Body of a four-wheel magnetic welding tractor; 200 a year. Datum: x to the right as seen from the front, from the beam's middle; y rearward from the beam's front face; z above the floor; in mm.

- Wheels 50 × 19, inner faces x −36 and 63; 10 mm axles at y −41 and 156.5, z 25. Cross shaft y 123.8, z 29. Bearings 26 × 8 behind 7 mm seals.
- Four idlers, 36 over teeth, on 10 mm pins: y −8, 25, 58, 91, z 25.
- Vertical worm x 7.8, y 92.5; bearing 32 × 9; mount, four M4 on 45.
- Magnet yoke, y 4 to 68, hinged at x −36, z 24. Its 16 × 10 lever rises at y 40 to 50 and swings 15° left.
- On top at z 55: beam riser, M6 at x ±25, y −14 and −34; control box, M5 at x −25 and 52, y 88 and 140; guide arm, M5 at x −7.5 and 9.5, y −60.
- Front switch block: M4, 29 × 22 about x 62.5, z 38.5. Its lead rises through the deck at x 48.5, y 74.
- Gears on both axles and the cross shaft, 36 over teeth; worm wheel 42 × 14 on the cross shaft, x 7.8.
- The yoke's two pivot blocks, under the deck: M4 at x −44 and −28, y −1.2 and 73.2.
- Bottom cover at z 6.5: M3 at x −25 and 55.5, y −21, 106 and 180, and at x 27.5, y −72.5. Front port cover: M3 at x −23 and 12, z 14. Spatter shield on the right wall: M4 at y 20 and 96, z 49.

Carries 24 kg plus 350 N magnet pull. Gears run in grease; outside is grinding dust.

Every shaft must keep its centre distance to the next, so one solid body carries them all. At 200 a year I mill it from 6061 plate in four set-ups and drill the front face in a jig. It measures 139 × 264 × 48.5 mm.

The side walls are 18 mm thick: 7 for the seal, 1 for a circlip, 8 for the bearing, and a 2 mm shoulder behind it. Over the wheels 3 mm of deck remains, 2 mm clear of the tyres.

Walls of at least 5 mm part the magnet's bay from the greased gear rooms. The idler pins reach across a narrow gallery into its far wall, so each is held at both ends. Three of their holes, at y −8, 25 and 58, break through that wall into the bay; only the pins close them, with 0.04 mm of play. So before the magnet goes in, I fill the ring round each of these tips with sealant from the bay and wipe it flush, as the yoke passes 1 mm away.

The gear rooms' roofs lie 0.4 mm beyond the teeth. With the chassis on its back, each gear rests there until its shaft picks it up. The ends of the lever's slot in the deck are the magnet's stops. Most pocket corners have a 6.5 mm radius, so a 12 mm cutter can do them.

CAD program (CadQuery, mm):

```python
"""Chassis."""

import math
import cadquery as cq

X, Y, Z = cq.Vector(1, 0, 0), cq.Vector(0, 1, 0), cq.Vector(0, 0, 1)
LEFT = cq.Vector(-1, 0, 0)
DOWN = cq.Vector(0, 0, -1)
PITCH = {2: 0.4, 3: 0.5, 4: 0.7, 5: 0.8, 6: 1, 8: 1.25, 16: 2}
LEAD_IN = 0.4
CHASSIS_X, CHASSIS_Y = (-56, 83), (-76, 188)
CORE_X = -34, 61  # between the wheel wells
MID_X = sum(CORE_X) / 2
BELLY, CEILING, WELL_TOP, DECK = 6.5, 45, 52, 55
SIDE_WALL, END_WALL, POCKET_R = 18, 7, 6.5
ROOM_X = CORE_X[0] + SIDE_WALL, CORE_X[1] - SIDE_WALL
ROOM_Y = CHASSIS_Y[0] + END_WALL, CHASSIS_Y[1] - END_WALL
BAY_Y, BAY_WALL = (-13, 103), 5  # the magnet's bay between the left wheels, walled off from the gears
NOTCH_Y = -3, 119
BOTTOM_SCREWS = [(x, y) for x in (CORE_X[0] + SIDE_WALL / 2, CORE_X[1] - 5.5) for y in (-21, 106, 180)] + [(MID_X + 14, CHASSIS_Y[0] + END_WALL / 2)]
GUIDE_ARM_HOLES = [(-7.5, -60), (9.5, -60)]  # M5, for the clamp of a guide arm
PORT_AT = (-5.5, CHASSIS_Y[0], 14)
PORT_D = 9
PORT_SCREW = 17.5
NOSE_AT = (62.5, CHASSIS_Y[0], 38.5)
NOSE_PITCH = (29, 22)
NOSE_WIRE_X, DECK_WIRE, WIRE_HOLE = 50, (48.5, 74), 7  # the limit switch's lead
WIRE_GROOVE = (5, 3)
GROMMET_ROOM = (15, 2.5)
GREASE_AT, GREASE_M = (CORE_X[1], 106.5, 40), 6  # behind the shield; a needle nozzle reaches the spur gears and the worm wheel
SHIELD_SCREWS = [(20, 49), (96, 49)]  # y, z
WHEEL_D = 50
AXLE_D, AXLE_Z, FRONT_AXLE = 10, WHEEL_D / 2, -41
GEAR_M = 1.5
GEAR_TEETH = 22
GEAR_W = 10
HUB_L = 8
GEAR_STEP, CROSS_RISE = GEAR_M * GEAR_TEETH, 7  # the cross shaft stands 7 degrees over its neighbours, so that the worm wheel clears the bottom
CROSS_STEP, CROSS_Z = GEAR_STEP * math.cos(math.radians(CROSS_RISE)), AXLE_Z + GEAR_STEP * math.sin(math.radians(CROSS_RISE))
IDLER_Y = [FRONT_AXLE + k * GEAR_STEP for k in range(1, 5)]
CROSS_Y, REAR_AXLE = IDLER_Y[-1] + CROSS_STEP, IDLER_Y[-1] + 2 * CROSS_STEP
HALF_CORE = CORE_X[1] - MID_X
SEAL_W = 7
CLIP_T = 1
AXLE_BEARING = (10, 26, 8)
WORM_BEARING = (15, 32, 9)
AXLE_SHOULDER = 21
WORM_SHOULDER = 29
GEAR_AT = HALF_CORE - SIDE_WALL - 0.2
WORM_M = 1.5
WORM_TEETH = 25
WORM_D = 25
WORM_WHEEL_D, WORM_WHEEL_W, WORM_WHEEL_HUB = 42, 14, (25, 10)
WORM_TIP = WORM_D + 2 * WORM_M
WORM_CENTRES = (WORM_M * WORM_TEETH + WORM_D) / 2
HUBS_MEET = GEAR_AT - GEAR_W - HUB_L  # on the cross shaft, gear and worm wheel lie hub to hub
MOTOR_X, MOTOR_Y = MID_X + HUBS_MEET - WORM_WHEEL_HUB[1] - WORM_WHEEL_W / 2, CROSS_Y - WORM_CENTRES
GALLERY, WORM_WELL, WORM_SEAT, NEST = 10.5, 30, 5, 0.4  # with the chassis on its back, each gear lies in its nest until its pin or shaft picks it up
GEAR_ROOF, CROSS_ROOF, WHEEL_ROOF = (round(z + d / 2 + NEST, 1) for z, d in ((AXLE_Z, GEAR_STEP + 2 * GEAR_M), (CROSS_Z, GEAR_STEP + 2 * GEAR_M), (CROSS_Z, WORM_WHEEL_D)))
IDLER_PIN_L = SIDE_WALL + GALLERY + BAY_WALL
MOUNT_PCD = 45
PIVOT_X = -36
PIVOT_Z = 24
RELEASE = 15
YOKE_Y = (4, 68)
BLOCK_T = 10
BLOCK_SCREW = 8
BLOCK_Y = YOKE_Y[0] - 0.2 - BLOCK_T / 2, YOKE_Y[1] + 0.2 + BLOCK_T / 2
ARM_Y = 50
LEVER_T = 10
LEVER_W = 16
SLOT_X = PIVOT_X - LEVER_W / 2 / math.cos(math.radians(RELEASE)) - (DECK - PIVOT_Z) * math.tan(math.radians(RELEASE)), PIVOT_X + LEVER_W / 2
SLOT_R = 2.6
SLOT_Y = ARM_Y - LEVER_T - SLOT_R, ARM_Y + SLOT_R
BOX_SCREWS = [(x, y) for x in (CORE_X[0] + SIDE_WALL / 2, CORE_X[1] - SIDE_WALL / 2) for y in (88, 140)]
RISER_SCREWS = [(x, y) for x in (-25, 25) for y in (-14, -34)]


def grid(across, along):
    return [(a * across / 2, b * along / 2) for a in (-1, 1) for b in (-1, 1)]


def ring(d, count, start=45):
    return [(d / 2 * math.cos(a), d / 2 * math.sin(a)) for a in (math.radians(start + 360 * k / count) for k in range(count))]


def block(xs, ys, zs, r=0):
    """A rectangular block between these limits, with upright edges of radius r."""
    middle = tuple(sum(s) / 2 for s in (xs, ys, zs))
    body = cq.Workplane("XY").box(*(abs(s[1] - s[0]) for s in (xs, ys, zs)))
    if r:
        body = body.edges("|Z").fillet(r)
    return body.translate(middle)


def both(size):
    return -size / 2, size / 2


def around(middle, size):
    return middle - size / 2, middle + size / 2


def holes(points, way, d, depth, sink=0):
    """Cutters for holes that start at the points and run along way; sink is the depth of a 90 degree lead-in."""
    cutter = cq.Solid.makeCylinder(d / 2, depth, dir=way)
    if sink:
        cutter = cutter.fuse(cq.Solid.makeCone(d / 2 + sink, d / 2, sink, dir=way))
    return cq.Workplane("XY").pushPoints(points).eachpoint(cutter)


def tapped(points, way, m, depth):
    """Threads of this depth, drilled two pitches deeper; in thin walls they run right through."""
    return holes(points, way, m, depth).add(holes(points, way, m - PITCH[m], depth + 2 * PITCH[m]))


shafts = (FRONT_AXLE, AXLE_Z), (CROSS_Y, CROSS_Z), (REAR_AXLE, AXLE_Z)
gallery, well = ROOM_X[1] - GALLERY, MOTOR_Y - WORM_WELL / 2
bay_x, bay_y = CHASSIS_X[0] + BAY_WALL, BAY_Y[0] + BAY_WALL

chassis = (
    block(CHASSIS_X, CHASSIS_Y, (BELLY, DECK))
    # wheel wells, and the notch between the right wheels
    .cut(block((CHASSIS_X[0] - 20, CORE_X[0]), (CHASSIS_Y[0] - 20, BAY_Y[0]), (0, WELL_TOP), POCKET_R))
    .cut(block((CHASSIS_X[0] - 20, CORE_X[0]), (BAY_Y[1], CHASSIS_Y[1] + 20), (0, WELL_TOP), POCKET_R))
    .cut(block((CORE_X[1], CHASSIS_X[1] + 20), (ROOM_Y[0], CHASSIS_Y[1] + 20), (0, WELL_TOP), POCKET_R))
    .cut(block((CORE_X[1], CHASSIS_X[1] + 20), NOTCH_Y, (0, DECK), 3.5))
    # two gear rooms, the idlers' gallery between them, the worm's well, and the nests on the cross shaft
    .cut(block(ROOM_X, (ROOM_Y[0], BAY_Y[0] - BAY_WALL), (0, GEAR_ROOF), POCKET_R))
    .cut(block(ROOM_X, (BAY_Y[1] - BAY_WALL, ROOM_Y[1]), (0, GEAR_ROOF), POCKET_R))
    .cut(block((gallery, ROOM_X[1]), (FRONT_AXLE, CROSS_Y), (0, GEAR_ROOF)))
    .cut(block(around(MOTOR_X, WORM_WELL), (well, REAR_AXLE), (0, GEAR_ROOF), WORM_TIP / 2))
    .cut(block(ROOM_X, around(CROSS_Y, 40), (0, CROSS_ROOF), POCKET_R))
    .cut(block(around(MOTOR_X, 2 * WORM_WHEEL_W), around(CROSS_Y, 24), (0, WHEEL_ROOF), POCKET_R))
    # the magnet's bay; the slot's ends stop its lever
    .cut(block((bay_x, gallery - BAY_WALL), (bay_y, well - BAY_WALL), (0, CEILING), POCKET_R))
    .cut(block((bay_x, 2 * PIVOT_X - bay_x), (bay_y, BLOCK_Y[1] + 8), (0, CEILING), POCKET_R))
    .cut(block(SLOT_X, SLOT_Y, (CEILING, DECK), SLOT_R))
    # niche, groove and riser hole of the limit switch's lead
    .cut(block((MID_X, CORE_X[1] - 2.5), (ROOM_Y[0], ROOM_Y[0] + 13.2), (0, GEAR_ROOF), POCKET_R))
    .cut(block(around(DECK_WIRE[0], WIRE_GROOVE[0]), (ROOM_Y[0] + POCKET_R, DECK_WIRE[1]), (0, BELLY + WIRE_GROOVE[1])))
    .cut(holes([(*DECK_WIRE, DECK)], DOWN, WIRE_HOLE, DECK))
    .cut(holes([(*DECK_WIRE, DECK)], DOWN, *GROMMET_ROOM))
)

for x, way in zip(CORE_X, (X, LEFT)):
    chassis = (
        chassis
        .cut(holes([(x, *at) for at in shafts], way, AXLE_BEARING[1], SEAL_W + CLIP_T + AXLE_BEARING[2], LEAD_IN))
        .cut(holes([(x, *at) for at in shafts], way, AXLE_SHOULDER, SIDE_WALL))
    )

drill_point = cq.Solid.makeCone(AXLE_D / 2 - 0.1, 0, 1.8, dir=LEFT)
chassis = (
    chassis
    .cut(holes([(CORE_X[1], y, AXLE_Z) for y in IDLER_Y], LEFT, AXLE_D, IDLER_PIN_L + 0.5, LEAD_IN))
    .cut(holes([(CORE_X[1], y, AXLE_Z) for y in IDLER_Y], LEFT, AXLE_D - 0.2, IDLER_PIN_L + 1.5))
    .cut(cq.Workplane("XY").pushPoints([(CORE_X[1] - IDLER_PIN_L - 1.5, y, AXLE_Z) for y in IDLER_Y]).eachpoint(drill_point))
    .cut(holes([GREASE_AT], LEFT, GREASE_M, SIDE_WALL))
    .cut(holes([(MOTOR_X, MOTOR_Y, DECK)], DOWN, WORM_BEARING[1], WORM_SEAT, LEAD_IN))
    .cut(holes([(MOTOR_X, MOTOR_Y, DECK)], DOWN, WORM_SHOULDER, DECK - GEAR_ROOF))
    .cut(tapped([(MOTOR_X + a, MOTOR_Y + b, DECK) for a, b in ring(MOUNT_PCD, 4)], DOWN, 4, 9))
    .cut(holes([(PIVOT_X + a, y, DECK) for a in both(2 * BLOCK_SCREW) for y in BLOCK_Y], DOWN, 4, DECK - CEILING))
    .cut(tapped([(x, y, DECK) for x, y in RISER_SCREWS], DOWN, 6, 12))
    .cut(tapped([(x, y, DECK) for x, y in BOX_SCREWS], DOWN, 5, 10))
    .cut(tapped([(x, y, DECK) for x, y in GUIDE_ARM_HOLES], DOWN, 5, 8))
    .cut(tapped([(x, y, BELLY) for x, y in BOTTOM_SCREWS], Z, 3, 7))
    .cut(tapped([(CORE_X[1], y, z) for y, z in SHIELD_SCREWS], LEFT, 4, 10))
    # front face: nose block, its lead, and the inspection port
    .cut(tapped([(NOSE_AT[0] + a, CHASSIS_Y[0], NOSE_AT[2] + b) for a, b in grid(*NOSE_PITCH)], Y, 4, END_WALL + 1.5))
    .cut(holes([(NOSE_WIRE_X, CHASSIS_Y[0], NOSE_AT[2])], Y, WIRE_HOLE, END_WALL + 2))
    .cut(holes([PORT_AT], Y, PORT_D, END_WALL))
    .cut(tapped([(PORT_AT[0] + a, *PORT_AT[1:]) for a in both(2 * PORT_SCREW)], Y, 3, END_WALL + 1))
)

result = chassis
```
